On one side, a small camera barrel hangs and is tilted by this pivot. All distances run outward from the barrel's middle, along the tilt axis.

The barrel is aluminium, with a 10 mm reamed hole through its wall from 18 to 26.5; the room inside 18 belongs to the camera. Two lip seals for a 12 mm shaft sit between 26.8 and 32.8, then a 12 x 21 x 5 bearing from 33 to 38. The drive comes from a 54-tooth gear, module 0.6, whose centre is 28.2 mm away; its teeth cover 38.2 to 42.3. The pocket round our pivot has a radius of 13.3 mm and ends at 42.7.

Torque reaches 1 N m at about 4 rpm, with sewage outside the seals. The pivot goes in from outside, after the barrel is in its fork, and must come out the same way when the seals are changed. Annual quantity 150.

Pivot and gear are one piece, since a separate gear would need a key or flats in a 12 mm shaft. A centre distance of 28.2 mm at module 0.6 asks for 94 teeth in all, so this gear has 40. Its tip circle of 25.2 mm fits the pocket.

At 1 N m the teeth carry 1 / 0.012 = 83 N on a width of 3.5 mm, about 100 MPa at the root. Stainless 304 bears that and resists the sewage. The seals run straight on it, which is fair at 4 rpm.

It is turned, then the teeth are cut. The inner 8 mm are 10.04 mm thick and press into the barrel, ending 0.5 mm short of the camera's room. The 12 mm journal is 0.02 under size, so the bearing slides on and no press goes through its balls. A 14.5 mm shoulder meets the bearing's inner ring and keeps the teeth off the rest. An M6 thread in the end, 10 mm deep, takes a puller.

The part in build123d (millimetres):

```python
"""Gear trunnion."""

from collections import namedtuple
from math import acos, cos, degrees, pi, radians, sin, tan
from build123d import *

SLIDE = 0.02  # one ring of each bearing slides, so that no press goes through its balls
CHEEK_SEAM = 38
TILT_M = 0.6
TILT_TEETH = (17, 20, 54, 40)
TILT_GEAR_X = (38.5, 42)
BARREL_FLAT = 26.5
PITCH = {1.6: 0.35, 2: 0.4, 2.5: 0.45, 3: 0.5, 4: 0.7, 5: 0.8, 6: 1, 8: 1.25, 12: 1.5, 20: 1.5}
PZ = (0, 0, 1)
MZ = (0, 0, -1)
CUT = Mode.SUBTRACT


def polar(r, angle):
    return r * cos(radians(angle)), r * sin(radians(angle))


def at_z(z):
    return Plane.XY.offset(z)


def outline(plane, corners):
    """A polygon; a third number at a corner is its radius."""
    with BuildSketch(plane) as sketch:
        with BuildLine():
            Polyline(*[c[:2] for c in corners], close=True)
        make_face()
        for c in corners:
            if len(c) > 2:
                fillet(sketch.vertices().sort_by_distance((c[0], c[1], 0))[0], c[2])
    return sketch.sketch


def broken(profile, edge=0.4):
    """A turned profile (r, z), listed anticlockwise, with a lead-in chamfer on each square outside corner."""
    out = []
    for a, b, c in zip(profile[-1:] + profile, profile, profile[1:] + profile[:1]):
        u, v = Vector(*b) - Vector(*a), Vector(*c) - Vector(*b)
        size = min(edge, u.length / 3, v.length / 3)
        if b[0] > 0 and u.cross(v).Z > 0 and abs(u.dot(v)) < 1e-6 and size >= 0.2:
            out += [tuple(Vector(*b) - u.normalized() * size)[:2], tuple(Vector(*b) + v.normalized() * size)[:2]]
        else:
            out.append(b)
    return out


def stepped(outside, inside=()):
    """The profile of a round piece. Each list runs z, d, z, d, ..., z from the low end; a d of 0 inside is solid."""
    points = lambda s: [p for k in range(1, len(s), 2) for p in ((s[k] / 2, s[k - 1]), (s[k] / 2, s[k + 1]))]
    return points(outside) + (points(inside) or [(0, outside[0]), (0, outside[-1])])[::-1]


def turn(profile, edge=0.4, mode=Mode.ADD):
    revolve(outline(Plane.XZ, broken(profile, edge) if edge else profile), Axis.Z, mode=mode)


Hole = namedtuple("Hole", "kind d depth way at through")


def holes(kind, d, depth, way, places, through=False):
    """kind: drill (ends in the point), dimple (likewise, of a jobber drill), flat (flat bottom), ream, bore (seats, with a lead-in) or tap (d is the thread)."""
    return [Hole(kind, d, depth, way, at, through) for at in places]


def drilled(h):
    """Diameter and full depth of the drill that goes before a tap or reamer."""
    if h.kind == "tap":
        return round(h.d - PITCH[h.d], 2), h.depth + (0 if h.through else 1.5 * PITCH[h.d] + 0.1)
    if h.kind == "ream":
        return round(h.d - 0.2, 1), h.depth + (0 if h.through else 0.6)
    return h.d, h.depth


def drill(table):
    for kind in dict.fromkeys((h.kind, h.d) for h in table):
        tools = []
        for h in (h for h in table if (h.kind, h.d) == kind):
            core, deep = drilled(h)
            lead = {"bore": 0.5, "ream": 0.3}.get(h.kind, 0)
            side = ([(h.d / 2 + lead, 0)] if lead else []) + [(h.d / 2, lead), (h.d / 2, h.depth)]
            if deep > h.depth:
                side += [(core / 2, h.depth), (core / 2, deep)]
            point = 0 if h.through or h.kind in ("flat", "bore") else core / 2 * tan(radians(31 if h.kind == "dimple" else 20))
            face = Face(Wire.make_polygon([(r, 0, z) for r, z in [(0, 0), *side, (0, deep + point)]]))
            tools.append(Solid.revolve(face, 360, Axis.Z).moved(Plane(h.at, z_dir=h.way).location))
        add(tools, mode=CUT)


def flank(module, teeth, backlash):
    """Radius and half angle of a 20 degree involute tooth, from root to tip."""
    pitch = module * teeth / 2
    base, root, tip = pitch * cos(radians(20)), pitch - 1.25 * module, pitch + module
    involute = lambda r: tan(a := acos(min(base / r, 1))) - a
    half = lambda r: degrees((pi * module / 2 - backlash) / 2 / pitch + involute(pitch) - involute(r))
    return [(r, half(r)) for r in ([root] if root < base - 0.05 else []) + [max(root, base), pitch, tip]]


def teeth_of(plane, count, side):
    """A gear's outline, with a tooth on +X."""
    with BuildSketch(plane) as sketch:
        with BuildLine():
            for k in range(count):
                rise, fall = ([polar(r, k * 360 / count + s * a) for r, a in side] for s in (-1, 1))
                for points in (rise, fall):
                    ThreePointArc(*points[-3:])
                    if len(points) > 3:
                        Line(*points[:2])
                Line(rise[-1], fall[-1])
                Line(fall[0], polar(side[0][0], (k + 1) * 360 / count - side[0][1]))
        make_face()
    return sketch.sketch


BACKLASH = 0.05


def spur_teeth(module, count, z0, z1):
    """Cuts the gaps between z0 and z1 of a turned blank."""
    wheel = teeth_of(at_z(z0), count, flank(module, count, BACKLASH)).face()
    extrude(Face(Wire.make_circle(module * count, at_z(z0)), [wheel.outer_wire()]), z1 - z0, dir=PZ, mode=CUT)


def tip_d(module, count):
    return module * (count + 2)


TRUNNION_SHANK = [18.5, 10.04, BARREL_FLAT, 12 - SLIDE, CHEEK_SEAM, 14.5, TILT_GEAR_X[0]]
GEAR_TRUNNION = stepped([*TRUNNION_SHANK, tip_d(TILT_M, TILT_TEETH[3]), TILT_GEAR_X[1]])
GEAR_TRUNNION_HOLES = holes("tap", 6, 10, MZ, [(0, 0, TILT_GEAR_X[1])])

with BuildPart() as trunnion:
    turn(GEAR_TRUNNION, 0.3)
    spur_teeth(TILT_M, TILT_TEETH[3], *TILT_GEAR_X)
    drill(GEAR_TRUNNION_HOLES)

result = trunnion.part
```
